A driverless truck will scrape rack uprights and pallet corners. Design the rubbing strip for the lower near corner of its skirt.

The skirt's outer face is 405 from the truck's centre along the side. It turns the corner at R100, about a point 345.7 ahead of the skirt's rear edge and 305 from the centre. The front leaves the corner straight, 6° off square, and is bowed only within 272 of the centre.

A scanner looks out through a slot in the skirt, from 105 to 135 above the floor. Its beam is at 114. The slot runs along the side, round the corner and up to 285 from the centre. Nothing may stand before it. A soft safety edge covers the front out to 272 from the centre. Ground clearance is 20.

At worst the truck drives against an upright with 2.5 kN. Indoors. 300 a year, fixed to the skirt for good.

The strip has to be tougher than the skirt and cheap to bend, so it is 12 mm mild steel, laser-cut as a flat bar and bent once. S235 is enough: the skirt backs it along its whole length, and on the strip's face the 2.5 kN only presses the two together. Its rear end is another matter: left square, it would stand 12 mm proud of the skirt, so when the truck backs along a rack it could hook an upright, and the push would then run along the strip into its weld. So the outer edge of that end has a bevel of 8 mm at 45°, ground on the flat bar before it is bent; the weld across the end slopes off the 4 mm that remain.

It fills the height that is free, from 20 to 105 above the floor. Its top edge stays level with the slot's lower edge, 9 mm under the scanner's beam.

The bend has an inside radius of 100.15 and turns through 84°, because the front leaves the corner 6° off square. That leaves 0.15 mm between strip and skirt for fitting up. At eight times the thickness the radius is gentle for this steel.

On the front the strip ends 285 from the centre, about 12 mm short of the soft edge, which can therefore still be pressed at its end. Powder coating follows after welding.

The part in build123d (millimetres):

```python
"""Near guard, where it sits on the truck: x = 0 lies 36 behind the skirt's rear edge and +x runs forward, y = 0 is the truck's centre with the near side at -y, z = 0 is the floor."""

import math
from build123d import *

THICK = 12
GROUND = 20  # clearance under skirt and legs
HALF = 405
FRONT = 494
SKIRT_FRONT = 500
CORNER_R = 100
BOW_R = 2600
BOW = 6
SLOT_Z = (105, 135)
GUARD_REAR, GUARD_END_Y, GUARD_OUT = 55, 285, THICK + 0.15  # rubbing strips under the scanners' slots
GUARD_BEVEL = 8  # at the rear end, so it hooks no upright when the truck backs; the weld slopes off the rest


def sin(a):
    return math.sin(math.radians(a))


def cos(a):
    return math.cos(math.radians(a))


def tan(a):
    return math.tan(math.radians(a))


def figure(*points):
    """A face inside corners (u, v) or (u, v, radius)."""
    edges, marks = [], []
    for a, b, c in zip(points[-1:] + points[:-1], points, points[1:] + points[:1]):
        here = Vector(b[:2])
        if len(b) == 2:
            marks.append((here, here))
            continue
        back, on = (Vector(a[:2]) - here).normalized(), (Vector(c[:2]) - here).normalized()
        half = back.get_angle(on) / 2
        marks.append((here + back * b[2] / tan(half), here + on * b[2] / tan(half)))
        edges.append(Edge.make_three_point_arc(marks[-1][0], here + (back + on).normalized() * (b[2] / sin(half) - b[2]), marks[-1][1]))
    edges += [Edge.make_line(p[1], q[0]) for p, q in zip(marks, marks[1:] + marks[:1]) if (p[1] - q[0]).length > 1e-6]
    face = Face(Wire(edges))
    return face if face.normal_at().Z > 0 else -face


def folded(t, *points):
    """The section of a bent sheet: one face runs through the points, the metal lies to its left; a third number is the inside radius."""
    ways = [(Vector(q[:2]) - Vector(p[:2])).normalized() for p, q in zip(points, points[1:])]
    right, left = [], []
    for p, a, b in zip(points, ways[:1] + ways, ways + ways[-1:]):
        q = Vector(p[:2]) + Vector(-a.Y - b.Y, a.X + b.X) * (t / (1 + a.dot(b)))
        radii = [(), ()] if len(p) == 2 else [(p[2] + t,), (p[2],)][:: 1 if a.cross(b).Z > 0 else -1]
        right.append((*p[:2], *radii[0]))
        left.append((q.X, q.Y, *radii[1]))
    return figure(*right, *left[::-1])


def plan(rear, front=FRONT, inset=0.0, wall=0.0):
    """The body seen from above, from the near side round the bowed front to the far side."""
    half, apex = HALF - inset, front - inset + (BOW_R - inset) * (1 / cos(BOW) - 1)
    corner, r = apex - half * tan(BOW), CORNER_R - inset - wall
    return (rear, -half), (corner, -half, r), (apex, 0, BOW_R - inset - wall), (corner, half, r), (rear, half)


side = -1

start, corner, *_ = plan(GUARD_REAR, SKIRT_FRONT, -GUARD_OUT, THICK)
end = corner[0] + (HALF + GUARD_OUT - GUARD_END_Y) * tan(BOW), -GUARD_END_Y
with BuildPart() as guard:
    extrude(Pos(0, 0, GROUND) * folded(THICK, start, corner, end), SLOT_Z[0] - GROUND)
    chamfer(guard.edges().filter_by(Axis.Z).group_by(Axis.X)[0].group_by(Axis.Y)[0], GUARD_BEVEL)  # the rear end's outer edge
    if side > 0:
        mirror(about=Plane.XZ, mode=Mode.REPLACE)

result = guard.part
```
